- Hangs the pinion that keeps two opposed gripper slides equal.
- Datum: underside of the frame's top plate, on the pinion's axis; x runs along the slides.
- Top plate: clearance holes for M6 at x = ±27; a 5 mm dowel hole at x = +14 and a 5.04 mm wide slot at x = -14, which points at it.
- Pinion: middle 85 mm below the datum, on a shoulder screw of 10 mm with M8 thread; its upper spacer ends 75 mm below.
- Air cylinders on both sides leave a gap of 16 mm.
- Load: 1,510 N along x at the pinion, if one slide jams.
- The pinion must stay midway between its racks.
- Yearly need: 20.

The gap between the cylinders decides the shape: a flat bar 14.29 mm thick, which leaves 0.86 mm each side. Strength has to come from its length along the slides, 69.85 mm. A jam gives 1,510 x 0.085 = 128 N m at the top plate, and 14.29 x 69.85² / 6 = 11,600 mm³, or about 10,200 at the screw and dowel holes, turns that into 13 MPa. Aluminium 6061 is ample.

Both widths are stock sizes, so the bar is only sawn, milled at both ends to 75 mm and drilled. The top end must be square to the broad faces within 0.02 mm across the thickness. The pinion hangs 85 mm below a seat only 14.29 mm wide, so an error there grows 85 / 14.29 = 5.9 times: 0.02 mm moves the pinion 0.12 mm towards one rack. A sawn end that is out by 0.1 mm would move it 0.6 mm, and the teeth bind at 0.37 mm. Two M6 threads in the top hold it up. Two 5 mm dowels, 28 mm apart, place it, and with the axle midway between them, play in the slot shifts the pinion by only half as much.

Below, a reamed seat 10 mm wide and 5 mm deep holds the screw's shoulder in line with the M8 thread, so the side load doesn't bend the thread.

The part in FreeCAD (millimetres):

```python
"""Pinion bracket. z = 0 is its lower end; the brief's datum is the middle of its top, at z = 75."""

import FreeCAD as App
import Part
from FreeCAD import Vector

BRACKET_T, BRACKET_L, BRACKET_Z, BRACKET_SCREW, BRACKET_DOWEL = 14.287, 69.85, 87, 27, 14
AXLE_D = 10
AXLE_SEAT = 5
FRAME_T = 9.53
FRAME_Z = (52, 171.5)
CEILING = FRAME_Z[1] - FRAME_T
UP = Vector(0, 0, 1)
DOWN = Vector(0, 0, -1)
COARSE = {2.5: 0.45, 3: 0.5, 4: 0.7, 5: 0.8, 6: 1, 8: 1.25, 10: 1.5, 12: 1.75, 16: 2}


def bore(shape, d, length, spot, along):
    return shape.cut(Part.makeCylinder(d / 2, length, spot, along))


def drill(shape, spot, along, d, depth, core, drilled):
    shape = bore(shape, d, depth + 0.5, spot - along * 0.5, along)
    shape = bore(shape, core, drilled, spot, along)
    return shape.cut(Part.makeCone(core / 2, 0, 0.3 * core, spot + along * drilled, along))


def tap(shape, spot, along, d, depth):
    pitch = COARSE[d]
    return drill(shape, spot, along, d, depth, round(d - pitch, 1), depth + 3 * pitch)


def ream(shape, spot, along, d, depth):
    return drill(shape, spot, along, d, depth, round(d - 0.2, 1), depth + 0.5)


BRACKET_H = CEILING - BRACKET_Z

piece = Part.makeBox(BRACKET_L, BRACKET_T, BRACKET_H, Vector(-BRACKET_L / 2, -BRACKET_T / 2, 0))
piece = tap(piece, Vector(0, 0, 0), UP, 8, AXLE_SEAT + 15)
piece = bore(piece, AXLE_D, AXLE_SEAT + 0.5, Vector(0, 0, -0.5), UP)
for s in (1, -1):
    piece = tap(piece, Vector(s * BRACKET_SCREW, 0, BRACKET_H), DOWN, 6, 15)
    piece = ream(piece, Vector(s * BRACKET_DOWEL, 0, BRACKET_H), DOWN, 5, 6)

result = piece.removeSplitter()
Part.show(result)
```
